Where four 1.5 mm leads run from a heated lid down into the case of a laboratory tube heater, 4,000 seals a year are needed to keep spilt water and 70% ethanol away from the electronics. The leads enter through an upright duct, 8.3 mm deep, with an opening of 11 × 4.8 mm and 1 mm corner radii; its rim measures 13.4 × 7.2 mm outside and stands 5.8 mm above the floor of a drain. The leads' plug has to go down the duct first and the seal follows from above, pressed in by hand; it can be threaded onto the leads before the plug is fitted, must stay in place while they flex with the lid, and must come out again when the lid is removed.

Liquid could pass round the seal or along each lead, so both fits are tight. Moulded silicone is soft enough for that, and it withstands warmth, water and ethanol.

The plug is 11.5 × 5.3 mm, 0.25 mm larger than the opening on every side, and 4 mm long. The squeeze seals it and holds it without glue, so it can be pulled out again. A 0.5 mm chamfer brings its tip down to 10.5 × 4.3 mm, which enters the opening freely.

A lip 1 mm thick overlaps the opening by 0.8 mm all round. It stops the plug from sliding down the duct, and it stays within the rim.

Each lead has its own 1.3 mm hole, 0.2 mm under its size, because a shared hole would leave gaps between round leads. At 2.4 mm pitch, 1.1 mm of silicone remains between the holes. They need no slits, since the leads are threaded before their plug is fitted.

The model, in OpenSCAD:

```openscad
// Grommet. Plugs the chimney and seals round each lead.

$fn = 96;

chimney = [11, 4.8];
chimney_r = 1;
grommet_h = 4;
grommet_lip = 0.8;
lip_h = 1;
grommet_grip = 0.25;
grommet_chamfer = 0.5;
lead_hole = 1.3;
leads_x = [-3.6, -1.2, 1.2, 3.6];
eps = 0.01;

// Hull of the children set at the chimney's four corner centres
module rounded_block() {
    hull()
        for (x = [-1, 1], y = [-1, 1])
            translate([x * (chimney[0] / 2 - chimney_r),
                       y * (chimney[1] / 2 - chimney_r), 0])
                children();
}

module lip() {
    rounded_block()
        cylinder(h = lip_h, r = chimney_r + grommet_lip);
}

module plug() {
    r = chimney_r + grommet_grip;
    translate([0, 0, -grommet_h])
        rounded_block() {
            union() {
                cylinder(h = grommet_chamfer, r1 = r - grommet_chamfer, r2 = r);
                translate([0, 0, grommet_chamfer])
                    cylinder(h = grommet_h - grommet_chamfer + eps, r = r);
            }
        }
}

difference() {
    union() {
        lip();
        plug();
    }
    for (x = leads_x)
        translate([x, 0, -grommet_h - eps])
            cylinder(h = grommet_h + lip_h + 2 * eps, d = lead_hole);
}
```
